This part closes the free end of an actuator's rail and steadies the lead screw there; the screw's thrust is taken at its other end. From the screw's axis, the aluminium rail reaches 13.5 mm down, 8.8 mm up and 18 mm to each side, with tolerances of 0.15 mm in height and 0.3 mm in width. A loose cover strip above it, 1.3 mm thick, has its top at 13.7 mm and must be held in place. The rail offers three 3.1 mm screw ports: two 5.4 mm up and 14.1 mm to either side, one 9.4 mm down and 13.9 mm to one side. The cover reaches 7 mm to that same side and 12 mm to the other, where a leg with a 2.3 mm foot stands on the rail's lip; between its two lips the rail is open at the top, 10.8 mm to each side. The screw ends in an 8 mm spigot that stands 2 mm out of the rail. A carriage stops 12.5 mm short of the rail's end. 200,000 a year, indoors.

With only a steadying load, a thin moulding in PA6-GF30 will do: 31.4 x 40 mm and 8 mm thick.

A pocket 2.5 mm deep takes the ends of rail and cover, which leaves 10 mm to the stopped carriage. The pocket has 0.25 mm of play for the rail's tolerance. Six small crush ribs take that play up on a rail of nominal size or over, and centre it. The narrowest rail keeps 0.22 mm sideways, so the cap can sit 0.11 mm off centre, which is less than the 0.15 mm that the spigot has all round. A tongue between rail and cover keeps the cover from dropping.

The spigot runs in an 8.3 mm bore, in a boss that stands 1 mm proud of the cap's face to lengthen the bearing. The bore's floor is 1.3 mm beyond the spigot, so the screw never pushes on the cap.

Three 3.9 mm tapping screws go into the rail's ports, their heads sunk 3.3 mm. Behind the rail the cap is cored out to a 2.2 mm plate, so that it doesn't sink there. Above the rail the pocket alone would leave a solid bar 7 mm high and 5.5 mm thick, 8 mm at the tongue, behind the cover, and that would sink or hold voids. So the 1.8 mm slot above the tongue, the upper 3 mm of the recess for the cover's leg and the three round cores beside them go 3.3 mm deeper than the pocket, to the same 2.2 mm plate, with two 1.5 mm ribs left across the slot to stop the cover. The tongue is cut back from below over its whole depth, to 2.2 mm at its edge and 2.4 mm at the plate. The foot of the leg's recess stays as shallow as the pocket, because deeper it would come within 0.2 mm of the hole for a screw's head; the upper 3 mm keep 1.9 mm from it. The thickest spots left up there, just under 4 mm, lie outside the two upper screws, where a slight sink does no harm.

The part in build123d (millimetres):

```python
"""End cap. The screw's axis is z, from the cap's outer face toward the rail; x is up, and y is to the right as one looks at the outer face, on the side of the lower screw port."""

import math
from build123d import *

DRAFT = 1
CORE_DRAFT = 0.6
RIB = 2.2
CRUSH, CRUSH_W = 0.04, 1.6  # ribs that grip the rail, and yield to an oversize one: bite at nominal size, and width
RAIL_BASE, RAIL_EDGE = -13.5, 8.8
RAIL_HALF = 18
RAIL_CORNER = 2.5
PORTS = ((5.4, 14.1), (5.4, -14.1), (-9.4, 13.9))  # screw ports
RAIL_SCREW_CLEAR = 4.3
RAIL_SCREW_SINK = 7.9
COVER_TOP, COVER_T = 13.7, 1.3
COVER_NEAR, COVER_FAR, COVER_FOOT = 7, -12, 2.3  # it leaves both lips free to carry the carriage; its far leg closes the slot
CAP_W, CAP_D, CAP_CORNER, CAP_L = 31.4, 40, 5, 8
CAP_POCKET, CAP_PLATE = 2.5, 2.2
RAIL_PLAY = 0.25
BASE_LAND = (9, 15)
LIP_LAND = (13.2, 17.2)
SPIGOT_D = 8
UP = (Align.CENTER, Align.CENTER, Align.MIN)


def outline(*corners):
    """A closed sketch through corners (u, v) or (u, v, radius)."""
    if sum(a[0] * b[1] - a[1] * b[0] for a, b in zip(corners, corners[1:] + corners[:1])) < 0:
        corners = corners[::-1]
    with BuildSketch() as sketch:
        Polygon(*[c[:2] for c in corners], align=None)
        for u, v, radius in (c for c in corners if len(c) == 3):
            fillet(sketch.vertices().sort_by_distance((u, v, 0))[0], radius)
    return sketch.sketch


def span(u0, u1, v0, v1, radius=None):
    """A rectangle between its four sides."""
    return outline(*[(u, v, radius) if radius else (u, v) for u, v in ((u0, v0), (u1, v0), (u1, v1), (u0, v1))])


def discs(d, *centres):
    with BuildSketch() as sketch:
        with Locations(*centres or [(0, 0)]):
            Circle(d / 2)
    return sketch.sketch


def drafted(sketch, start, end, angle=CORE_DRAFT):
    """Each face of the sketch drawn along z from start to end, narrowing by its draft."""
    base, prisms = Plane((0, 0, start), z_dir=(0, 0, end - start)), []
    for face in sketch.faces():
        with BuildPart() as prism:
            extrude(Pos(0, 0, start) * face, amount=abs(end - start), dir=base.z_dir)
            draft(prism.faces() - prism.faces().filter_by(Axis.Z), base, angle)
        prisms.append(prism.solid())
    return Part(prisms)


def turned(*corners):
    """The outline (radius, z) revolved about z."""
    with BuildPart() as body:
        with BuildSketch(Plane.XZ):
            add(outline(*corners))
        revolve(axis=Axis.Z)
    return body.part


def crush_rib(start, end, lead=1.5, width=CRUSH_W, tip=None):
    """Along z, with a lead-in at start. Its foot lies in a wall on -y, and it bites what lies on +y."""
    with BuildPart() as rib:
        with BuildSketch(Plane.YZ):
            add(outline((-0.9, start), (-0.5, start), (CRUSH, start + math.copysign(lead, end - start)), (CRUSH, end), (-0.9, end)))
        extrude(amount=width / 2, both=True)
        if tip:
            with BuildSketch(Plane.XY.offset(start)):
                add(outline((-tip / 2, CRUSH), (-tip / 2 - 1, CRUSH - 1), (tip / 2 + 1, CRUSH - 1), (tip / 2, CRUSH)))
            extrude(amount=end - start, mode=Mode.INTERSECT)
    return rib.part


def rail_socket(play):
    """The opening that takes the ends of the rail and its cover. A tongue between them holds the cover up."""
    base, half, top, far = RAIL_BASE - play, RAIL_HALF + play, COVER_TOP + play, COVER_FAR - play
    near, foot, edge, under = COVER_NEAR + play, COVER_FAR + COVER_FOOT + 0.3, RAIL_EDGE + play, COVER_TOP - COVER_T - play
    return outline((base, -half, RAIL_CORNER), (edge, -half), (edge, far), (top, far, 1), (top, near, 0.5), (under, near), (under, foot), (under - RIB, foot), (under - RIB, near), (edge, near), (edge, half), (base, half, RAIL_CORNER))


def socket_lead_in(mouth, inward):
    """A chamfer round the rail's part of that opening."""
    play = RAIL_PLAY + 0.4
    return drafted(span(RAIL_BASE - play, RAIL_EDGE + play, -RAIL_HALF - play, RAIL_HALF + play, RAIL_CORNER), mouth, mouth + inward * 0.9, 30)


def socket_grips(mouth, floor):
    """Ribs in that opening, which centre the rail on base, lips and sides."""
    base, lip = sum(BASE_LAND) / 2, sum(LIP_LAND) / 2
    places = [(RAIL_BASE, base, 0), (RAIL_BASE, -base, 0), (RAIL_EDGE, lip, 180), (RAIL_EDGE, -lip, 180), (0, RAIL_HALF, -90), (0, -RAIL_HALF, 90)]
    inward = math.copysign(0.3, floor - mouth)
    return [Pos(y, z) * Rot(0, 0, turn - 90) * crush_rib(mouth + inward, floor + inward, lead=0.8) for y, z, turn in places]


def cap_outline():
    return span(-CAP_W / 2, CAP_W / 2, -CAP_D / 2, CAP_D / 2, CAP_CORNER)


SOCKET_CORES = [((RAIL_EDGE + CAP_W / 2) / 2, z) for z in (10.6, 15.4, -15.6)]  # in the thick corners beside the cover
CAP_SEAT = CAP_L - CAP_POCKET
CAP_SCREW_SEAT = CAP_SEAT - CAP_PLATE
COVER_STOPS, STOP_W = (-5, 2), 1.5  # ribs across the slot behind the cover
LEG_SHELF = 1.9  # foot of the leg's recess, which stays shallow to clear the hole for a screw's head


def cover_cores():
    """Sections of the cores that go on from the pocket to the plate, just inside the pocket's walls: under the tongue, and behind the cover."""
    play = RAIL_PLAY - 0.05
    top, far, near, under = COVER_TOP + play, COVER_FAR - play, COVER_NEAR + play, COVER_TOP - COVER_T - play
    foot, shelf = COVER_FAR + COVER_FOOT + 0.25, RAIL_EDGE + RAIL_PLAY + LEG_SHELF
    below = span(RAIL_EDGE - 1, under - RIB - 0.1, foot, near)
    behind = outline((shelf, far), (top, far, 1), (top, near, 0.5), (under, near), (under, foot), (shelf, foot))
    return below, behind


def cap_skin():
    with BuildPart() as skin:
        add(drafted(cap_outline(), CAP_L, 0, 2 * DRAFT))
        fillet(skin.edges().group_by(Axis.Z)[0], 1)
        add(drafted(discs(RAIL_SCREW_SINK, *PORTS), 0, CAP_SCREW_SEAT), mode=Mode.SUBTRACT)
    return skin.part


under_tongue, behind_cover = cover_cores()
with BuildPart() as coring:
    add(drafted(span(RAIL_BASE + 0.8, RAIL_EDGE - 0.3, -RAIL_HALF + 0.8, RAIL_HALF - 0.8, 2), CAP_SEAT, CAP_PLATE))
    add(drafted(under_tongue, CAP_SEAT, CAP_PLATE))
    for place in PORTS:
        add(drafted(discs(RAIL_SCREW_SINK + 3.6, place), CAP_PLATE, CAP_SEAT), mode=Mode.SUBTRACT)
    add(drafted(span(-CAP_W / 2, CAP_W / 2, -0.8, 0.8), CAP_PLATE, CAP_SEAT), mode=Mode.SUBTRACT)
    add(drafted(behind_cover, CAP_SEAT, CAP_PLATE))
    for y in COVER_STOPS:
        add(drafted(span(COVER_TOP - 2.5, COVER_TOP + 1, y - STOP_W / 2, y + STOP_W / 2), CAP_PLATE, CAP_SEAT), mode=Mode.SUBTRACT)
    add(drafted(discs(2.8, *SOCKET_CORES), CAP_L, CAP_PLATE))
with BuildPart() as cap:
    add(cap_skin())
    extrude(Pos(0, 0, CAP_SEAT) * rail_socket(RAIL_PLAY), amount=CAP_POCKET, mode=Mode.SUBTRACT)
    add(socket_lead_in(CAP_L, -1), mode=Mode.SUBTRACT)
    add(coring.part, mode=Mode.SUBTRACT)
    add(socket_grips(CAP_L, CAP_SEAT))
    add(drafted(discs(SPIGOT_D + 2 * RIB - 0.1), CAP_PLATE, CAP_L + 1))  # steadies the screw's end
    add(turned((0, CAP_PLATE), (SPIGOT_D / 2 + 0.15, CAP_PLATE), (SPIGOT_D / 2 + 0.22, CAP_L + 0.4), (SPIGOT_D / 2 + 0.8, CAP_L + 1), (0, CAP_L + 1)), mode=Mode.SUBTRACT)
    with Locations(*PORTS):
        Cylinder(RAIL_SCREW_CLEAR / 2, CAP_SEAT, align=UP, mode=Mode.SUBTRACT)

result = cap.part
```
